This bolt is the hinge of a hand brake lever. The lever must swing freely with the bolt fully tight. Heights are in mm from the fork's mid-plane.

- An 8 H7 bore runs from the fork's top face at 7.5, across the fork's 7.2 gap with the lever's 6.9 thick tongue in it, to a flat floor at −5.1. Its mouth is countersunk to 9 across.
- Below the floor come a 5.1 clearance hole to −5.9 and an M5 × 0.8 thread to −11, where a lock nut 6.2 high bears.
- The fork is aluminium and must not be squeezed.
- Side load from the tongue: up to 1,020 N.
- Bolt and nut are each tightened to 4 N·m with an 8 mm spanner.
- Rain and mud. Yearly need: 100,000.

Tightness and free swing are separated by a shoulder. The shank is 12.9 mm long, so it seats on the bore's floor while the head still stands 0.3 mm above the fork. The 3.6 kN of tension stays below that floor. The shoulder bears there on 29 mm², at about 125 MPa.

The shank is ground to 7.95 mm, 0.05 mm under the bore, and carries the side load, so the thread only holds the bolt down. The M5 tail is 13.5 mm long and ends 1.4 mm beyond the nut. A 4.4 mm neck with an R0.3 root relieves the corner under the shoulder.

The 8 mm hexagon has a round foot 9.4 mm across, which covers the countersink.

Cold heading and thread rolling suit the volume. The steel is 23MnB4, hardened to class 8.8 and black zinc plated.

The part in FreeCAD (millimetres):

```python
"""Pivot bolt, head up. z = 0 is the underside of the head, 7.8 mm above the fork's mid-plane."""

import math

import FreeCAD as App
import Part
from FreeCAD import Vector

HEIGHT = 15  # fork and lever head
HEX_AF, HEX_H, HEX_R, HEX_CHAMFER = 8, 4, 4.7, 0.8
PIVOT_D = 8
PIVOT_PLAY = 0.05
PIVOT_THREAD, PIVOT_P, PIVOT_TAIL = 5, 0.8, 13.5  # M5; bolt and nut are each tightened to 4 Nm
SEAT_DEPTH = 1.5  # of the shank in the lower ear, where its shoulder bears on 29 mm2
NECK_D, NECK_R = 4.4, 0.3  # blank of the rolled thread, which is 6g after plating
PIVOT_COLLAR = 0.8  # round foot of the hexagon, which covers the hole
HEAD_LIFT = 0.3  # the bolt seats on its shoulder, so its head cannot pinch the fork
FORK_W = 7.2
CHAMFER = 0.5
SHANK_L = (HEIGHT + FORK_W) / 2 + SEAT_DEPTH + HEAD_LIFT

DOWN = Vector(0, 0, -1)


def hex_head():
    r = HEX_AF / 2 / math.cos(math.pi / 6)
    angles = [math.radians(60 * i) for i in range(6)]
    points = [Vector(r * math.cos(a), r * math.sin(a), 0) for a in angles]
    hexagon = Part.Face(Part.makePolygon(points + points[:1])).extrude(Vector(0, 0, HEX_H))
    straight = HEX_H - HEX_CHAMFER
    blank = Part.makeCylinder(HEX_R, straight).fuse(
        Part.makeCone(HEX_R, HEX_R - HEX_CHAMFER, HEX_CHAMFER, Vector(0, 0, straight))
    )
    return blank.common(hexagon)


shank = Part.makeCylinder((PIVOT_D - PIVOT_PLAY) / 2, SHANK_L, Vector(0, 0, 0), DOWN)
neck = Part.makeCylinder(NECK_D / 2, PIVOT_P, Vector(0, 0, -SHANK_L), DOWN)
shank = shank.fuse(neck)
# root of the neck, on the shoulder of the shank
root = [
    e
    for e in shank.Edges
    if isinstance(e.Curve, Part.Circle)
    and abs(e.Curve.Radius - NECK_D / 2) < 1e-6
    and abs(e.Curve.Center.z + SHANK_L) < 1e-6
]
shank = shank.makeFillet(NECK_R, root)

thread_l = PIVOT_TAIL - PIVOT_P - CHAMFER
thread_z = -SHANK_L - PIVOT_P
thread = Part.makeCylinder(PIVOT_THREAD / 2, thread_l, Vector(0, 0, thread_z), DOWN)
tip = Part.makeCone(
    PIVOT_THREAD / 2,
    PIVOT_THREAD / 2 - CHAMFER,
    CHAMFER,
    Vector(0, 0, thread_z - thread_l),
    DOWN,
)

collar = Part.makeCylinder(HEX_R, PIVOT_COLLAR)
bolt = hex_head().fuse(collar).fuse(shank).fuse(thread).fuse(tip).removeSplitter()

result = bolt
Part.show(result)
```
